- Stiffens the front bumper of a mobile robot, takes its return springs and works its two touch switches.
- Datum: the bumper's outer face at its middle; y runs inward.
- Bumper: 3 mm aluminium sheet, flat to x ±120, then swept back 14° with a 4 mm inside bend.
- Two brackets hold the bumper at x ±89 and let it move 5 inward.
- At x ±89, on one level, lie two coil springs, 12 outside and 9.6 inside, from y 48 to 82, each pressing with 23 to 30 N. Inside each, a switch plunger's tip rests at y 74.
- The fixed spring housings begin at y 56.
- Load: 250 N inward at x 262.
- Outdoors; 100 a year.

One flat plate can do all three jobs, as wings, springs and switches lie at one height. I laser-cut it from 4 mm 5052 and weld it into the bumper, which is of the same alloy.

The corner push bends it most at the bracket: 250 × (262 − 89) = 43 N m. The plate is 45 mm deep there, so the stress is 43,000 / (4 × 45² / 6) = 32 MPa, low enough for metal softened by welding. From the knee it tapers along 100 mm of each wing to 8 mm, where the welded wing carries its share.

The springs press on its rear edge at y 48. After 5 mm of travel that edge is still 3 mm short of the housings. Two tangs, 8 mm wide, run on through the springs to y 74 and meet the plungers. Their diagonal is 8.9 mm, which fits the 9.6 bore, so they also keep the springs in place.

CAD program (CadQuery, mm):

```python
"""Bumper rib. x and y start at the middle of the bumper's outer face; z is the height above the ground."""

import math
import cadquery as cq


def sin(degrees):
    return math.sin(math.radians(degrees))


def cos(degrees):
    return math.cos(math.radians(degrees))


def tan(degrees):
    return math.tan(math.radians(degrees))


def both_sides(half):
    """A whole outline from its +x half."""
    return [*half, *[(-x, y) for x, y in reversed(half)]]


FRONT_BUMPER_Y = 384
BUMPER_T, BUMPER_R, BUMPER_KNEE, BUMPER_END = 3, 4, 120, (274, 347)
RIB_Z, RIB_T, RIB_END, RIB_RUN, RIB_DEEP, RIB_TANG = 300, 4, 8, 100, 48, (8, 74)  # a rib carries the wings; its two tangs hold the springs and press the switches
BRACKET_X = 89


def bumper_wing(y):
    """Sweep and length of the wings of a bumper whose face stands y from the robot's middle, from which BUMPER_END is measured too."""
    run, back = BUMPER_END[0] - BUMPER_KNEE, y - BUMPER_END[1]
    return round(math.degrees(math.atan2(back, run))), round(math.hypot(run, back))


y = FRONT_BUMPER_Y

angle, _ = bumper_wing(y)
knee = BUMPER_KNEE + BUMPER_R * tan(angle / 2)
tip_x, tip_y = knee + RIB_RUN * cos(angle), BUMPER_T + RIB_RUN * sin(angle)

rib = (
    cq.Workplane("XY", origin=(0, 0, RIB_Z))
    .polyline(both_sides([(knee, BUMPER_T), (tip_x, tip_y), (tip_x, tip_y + RIB_END), (knee, RIB_DEEP)]))
    .close()
    .extrude(RIB_T)
    .edges("|Z")
    .fillet(2)
)
for x in (-BRACKET_X, BRACKET_X):
    tang = (
        cq.Workplane("XY", origin=(x, BUMPER_T + 1, RIB_Z))
        .rect(RIB_TANG[0], 2 * (RIB_TANG[1] - BUMPER_T - 1))
        .extrude(RIB_T)
        .edges("|Z")
        .fillet(1)
    ) if False else (
        cq.Workplane("XY", origin=(x, (BUMPER_T + 1 + RIB_TANG[1]) / 2, RIB_Z))
        .rect(RIB_TANG[0], RIB_TANG[1] - BUMPER_T - 1)
        .extrude(RIB_T)
        .edges("|Z")
        .fillet(1)
    )
    rib = rib.union(tang)

result = rib
```
